- Carries the ball nut of a robot's lifting shaft over the spline nut below. Both work on one shaft, so the ball nut must come back to the same place after service.
- Datum: shaft axis; +x is the rear. Five posts end in one plane.
- Posts with M6 threads: (-54, 0), (48, 54), (48, -54). Posts with 5 mm dowels standing up: (28, 54), (28, -54).
- Ball nut: Ø66 body reaching 10 mm down into the part, Ø52 rotor going on through it, Ø86 flange on top, six M5 screws on Ø76, the first at 30°. The screws come from above and reach 11 mm below the flange.
- Load: 700 N from the drive. In a crash, 16 kN downward through the nut's flange.
- The housing wall stands 64 mm ahead of the axis.
- Dry, enclosed. 300 a year.

What matters is one accurate bore against a dowel hole and a dowel slot; the rest is a flat plate. So the outline is laser cut from 12 mm 6061-T6, and the 66.03 mm seat, the 5.02 mm dowel hole and the slot are machined in one set-up.

Two round holes would leave the dowels about 0.01 mm of play. The dowels stand 108 mm apart in another part, and the two distances can differ by more than that, so some plates wouldn't go on. So only the hole at (28, 54) is round, and places the plate. The other is a slot that points at it, 5.02 mm wide and 6.02 mm long, and only keeps the plate from turning.

The outline is a disc of 46 mm radius, drawn out to a nose over the front post and to two corners over the rear ones. At 12 mm thick, the plate gives the nut's M5 screws 11 mm of thread, so they need no nuts underneath.

The crash sets the strength. Between the front post and the dowel posts, the front one takes 16 × 28 / 82 = 5.5 kN. At the nut's axis that leaves 5.5 × 54 - 5.3 × 33 = about 120 N m. Beside the bore and the screw holes some 24 mm of width remain: 120,000 / (24 × 12² / 6) = about 210 MPa, below the alloy's 276 MPa yield.

The part in OpenSCAD (millimetres):

```openscad
// Nut bridge.

$fn = 192;

EPS = 0.01;
LEAD_IN = 0.5;
CLEAR_M6 = 6.6;

BALL_NUT_D = 66;
BALL_NUT_HOLES = ring(76, 6, 30);
BRIDGE_THICK = 12;
BRIDGE = [[-54, 0, 7], [0, 0, 46], [28, -54, 8], [48, -54, 8], [48, 54, 8], [28, 54, 8]];
DOWEL_SLIP = 5.02;
DOWEL_SLOT = 1;  // the first dowel places the plate; the second stands in a slot, which takes up the scatter of their distance
BRIDGE_SCREWS = [[-54, 0], [48, 54], [48, -54]];
BRIDGE_DOWELS = [[28, 54], [28, -54]];

function ring(circle, count, start = 0) =
    [for (k = [0 : count - 1])
        circle / 2 * [cos(start + 360 * k / count), sin(start + 360 * k / count)]];

// The outline around a set of circles, each [x, y, radius]
module plan(circles) {
    hull()
        for (c = circles)
            translate([c[0], c[1]])
                circle(r = c[2]);
}

module hole(points, d) {
    for (p = points)
        translate([p[0], p[1], -EPS])
            cylinder(d = d, h = BRIDGE_THICK + 2 * EPS);
}

// A bore with a lead-in at its mouth.
module seat(d) {
    hole([[0, 0]], d);
    translate([0, 0, BRIDGE_THICK - LEAD_IN])
        cylinder(r1 = d / 2, r2 = d / 2 + LEAD_IN + EPS, h = LEAD_IN + EPS);
}

difference() {
    linear_extrude(BRIDGE_THICK)
        plan(BRIDGE);

    seat(BALL_NUT_D + 0.03);
    hole(BALL_NUT_HOLES, 5);
    hole(BRIDGE_SCREWS, CLEAR_M6);
    hole([BRIDGE_DOWELS[0]], DOWEL_SLIP);

    // The slot points at the round dowel hole
    translate([0, 0, -EPS])
        linear_extrude(BRIDGE_THICK + 2 * EPS)
            plan([for (side = [-1, 1])
                [BRIDGE_DOWELS[1][0], BRIDGE_DOWELS[1][1] + side * DOWEL_SLOT / 2, DOWEL_SLIP / 2]]);
}
```
